- Closes the opening in front of a robot's depth camera and lets its infrared light through.
- Datum: the middle of the recess floor that the window lies on.
- The recess is 80.6 x 19.6 mm at its floor, with 9.3 mm corners, and open to the outside. The surface round it is curved, so it is about 4.5 mm deep in the middle and 3.6 mm at the ends.
- The opening in this floor is about 74 mm long and 15 mm wide, and the rest is the bearing land.
- The camera's lenses sit 27 mm either side of the middle, 5 mm behind the floor.
- No load but wiping with a damp cloth.
- Quantity: 3,000 a year, one per robot.

The camera works in infrared, so the window is an infrared-clear acrylic. The piece is flat, and a laser cuts it from sheet without a tool.

It measures 80 x 19 mm with 9 mm corners, which leaves 0.3 mm all round in the recess. It overlaps the opening by 3 mm at the ends and by more than 1 mm along the sides, enough for a line of adhesive without any screw in the camera's view.

A thickness of 1.5 mm is enough against a wiping hand over a 15 mm span. The outer face then lies about 3 mm below the surrounding surface in the middle and 2 mm at the ends, out of the way of scratches.

The model, in FreeCAD:

```python
"""Camera window."""

import FreeCAD as App
import Part
from FreeCAD import Vector

WINDOW_SIZE = (80, 19)
WINDOW_T = 1.5

window = Part.makeBox(*WINDOW_SIZE, WINDOW_T, Vector(-WINDOW_SIZE[0] / 2, -WINDOW_SIZE[1] / 2, 0))
corners = [e for e in window.Edges if e.BoundBox.ZLength > WINDOW_T / 2]
window = window.makeFillet(WINDOW_SIZE[1] / 2 - 0.5, corners)

result = window
Part.show(result)
```
